- One of two uprights that carry the trunk, head and arms of a wheeled robot; 200 a year for 100 robots.
- Datum: the upright's axis, with z from the floor and y forward.
- Ends: 6.35 mm steel flanges, 78 mm square with a 28 mm cable hole, to be welded on. Their inner faces are at z = 36.7 and 611.65.
- A battery stands 19.5 mm in front of the axis.
- Leg shells are screwed on from behind with M3 at z = 236, 285, 307, 350 and 385. Their posts can be made to suit the upright's rear face.
- Cables up to 8 mm thick run down inside and leave sideways at z = 180, through a snap-in bush for a 22 mm hole in a 3 mm wall.
- Load: 100 N in any level direction at z = 865.
- Dry rooms.

The cables want a hollow upright, the shells want a flat back, and the flanges want a weldable end. Square steel tube gives all three straight from the saw.

The battery allows at most 39 mm across, so I take 38.1 mm with a 3 mm wall, 574.95 mm long. The wall suits the bush and gives each M3 screw six turns of thread, so the rear face is simply tapped.

The 22 mm port goes through both side walls. That makes it the weak place for a sideways push: 100 × 685 mm on about 2,120 mm³ gives 32 MPa, far below the steel's 235. Fore and aft the foot sees 19 MPa, and the top moves about 0.6 mm. Stiffness and strength are ample, so the section follows from room and threads.

CAD program (OpenSCAD, mm):

```openscad
// Leg tube.

$fn = 96;

FAR = 700;  // reach of cutting bodies
SKIRT_Z = 24;
BASE_T = 6.35;
BASE_TOP = SKIRT_Z + BASE_T;
TUBE = 38.1;
TUBE_WALL = 3;
TUBE_CORNER = 5;
PELVIS_Z = 618;
LEG_SCREWS = [
    [236],       // heel
    [285, 307],  // knee
    [350, 385],  // thigh
];

TUBE_SPAN = [BASE_TOP + BASE_T, PELVIS_Z - BASE_T];
TUBE_PORT_Z = 180;
TUBE_PORT_D = 22;

module rounded_square(size, r) {
    offset(r = r)
        square(size - 2 * r, center = true);
}

difference() {
    translate([0, 0, TUBE_SPAN[0]])
        linear_extrude(height = TUBE_SPAN[1] - TUBE_SPAN[0])
            difference() {
                rounded_square(TUBE, TUBE_CORNER);
                rounded_square(TUBE - 2 * TUBE_WALL, TUBE_CORNER - TUBE_WALL);
            }

    translate([-TUBE, 0, TUBE_PORT_Z])
        rotate([0, 90, 0])
            cylinder(d = TUBE_PORT_D, h = FAR / 2);

    for (heights = LEG_SCREWS, z = heights)
        translate([0, 0, z])
            rotate([90, 0, 0])
                cylinder(d = 3, h = FAR / 2);
}
```
